Four feet hold a box on an outdoor wall, and I'd like one design for all four corners. Take the axis of the foot's bolt in the box's back as datum. It is an M10 bolt, its head 6.4 mm high on a spring washer 18.1 × 2.2 mm. The box's upper or lower edge is 32 mm away, and its side edge 26 mm.

The wall anchor, also M10, lies 54 mm from the datum, straight out past the upper or lower edge. The anchors are already in the wall when the box is offered up from the front. The bolt's head must not touch the wall.

The two lower feet stand on their anchors with up to 820 N each. The upper two hold up to 200 N each away from the wall. That makes 3,200 feet a year.

The foot has to step from the box's back out to the wall, far enough to clear the bolt's head. A strip of 4 mm S235, laser-cut, bent twice and zinc plated, does that.

With a step of 10 mm the wall lies 14 mm behind the box. The head ends at 4 + 2.2 + 6.4 = 12.6 mm, so it clears by 1.4. The step begins 19 mm from the bolt, beyond the washer, and rises at 30°.

The toe has an 11 mm slot, open at its end, so the foot goes on over a set anchor from the front, even if the anchors stand slightly too far apart. The slot's closed end is centred 54 mm from the bolt, and there the lower feet rest on their anchors.

At 48 mm wide, the foot stays inside the box's side edge. A pull of 200 N at 54 mm gives 10.8 N m. Across the bolt hole, (48 − 11) × 4² / 6 = 99 mm³, that is about 110 MPa, under half of yield. The shape is symmetrical, so one foot fits every corner.

CAD program (CadQuery, mm):

```python
"""Mounting foot. Its heel lies on the back at z = 0, and its forked toe steps out to the wall."""

import math
import cadquery as cq

HEIGHT = 914
FOOT_W, FOOT_T, FOOT_CORNER = 48, 4, 4
FOOT_Y = HEIGHT / 2 - 32
FOOT_HEEL, FOOT_TOE = 16, 75  # from the bolt to each end
FOOT_FLAT, FOOT_STEP, FOOT_ANGLE = 19, 10, 30  # joggle that keeps the bolt's head off the wall
ANCHOR_DY = 958
FOOT_SLOT, FOOT_SLOT_AT = 11, ANCHOR_DY / 2 - FOOT_Y
M10_CLEAR = 11


def joggle(start, knee, end, step, angle, thick, width):
    """A strip on z = 0 that steps up at y = knee; the inside radii are one thickness."""
    middle, run = thick / 2, step / math.tan(math.radians(angle))
    miter = middle * math.tan(math.radians(angle / 2))
    low_outside, low_inside = (knee + miter, 0), (knee - miter, thick)
    high_inside, high_outside = (knee + run + miter, step), (knee + run - miter, step + thick)
    strip = (
        cq.Workplane("YZ")
        .polyline([
            (start, 0), low_outside, high_inside, (end, step),
            (end, step + thick), high_outside, low_inside, (start, thick),
        ])
        .close()
        .extrude(width / 2, both=True)
    )
    for (y, z), radius in (
        (low_outside, 2 * thick),
        (low_inside, thick),
        (high_inside, thick),
        (high_outside, 2 * thick),
    ):
        strip = strip.edges(cq.selectors.NearestToPointSelector((0, y, z))).fillet(radius)
    return strip


foot = joggle(-FOOT_HEEL, FOOT_FLAT, FOOT_TOE, FOOT_STEP, FOOT_ANGLE, FOOT_T, FOOT_W)
foot = foot.edges("|Z").fillet(FOOT_CORNER)
foot = foot.cut(cq.Workplane("XY").circle(M10_CLEAR / 2).extrude(FOOT_T))

# open slot for an M10 wall anchor
slot = (
    cq.Workplane("XY")
    .center(0, FOOT_TOE)
    .slot2D(2 * (FOOT_TOE - FOOT_SLOT_AT) + FOOT_SLOT, FOOT_SLOT, 90)
    .extrude(FOOT_STEP + FOOT_T)
)
foot = foot.cut(slot)
mouth = cq.selectors.BoxSelector(
    (-FOOT_SLOT / 2 - 1, FOOT_TOE - 1, FOOT_STEP),
    (FOOT_SLOT / 2 + 1, FOOT_TOE + 1, FOOT_STEP + FOOT_T),
)
foot = foot.edges("|Z").edges(mouth).fillet(FOOT_CORNER / 2)

result = foot
```
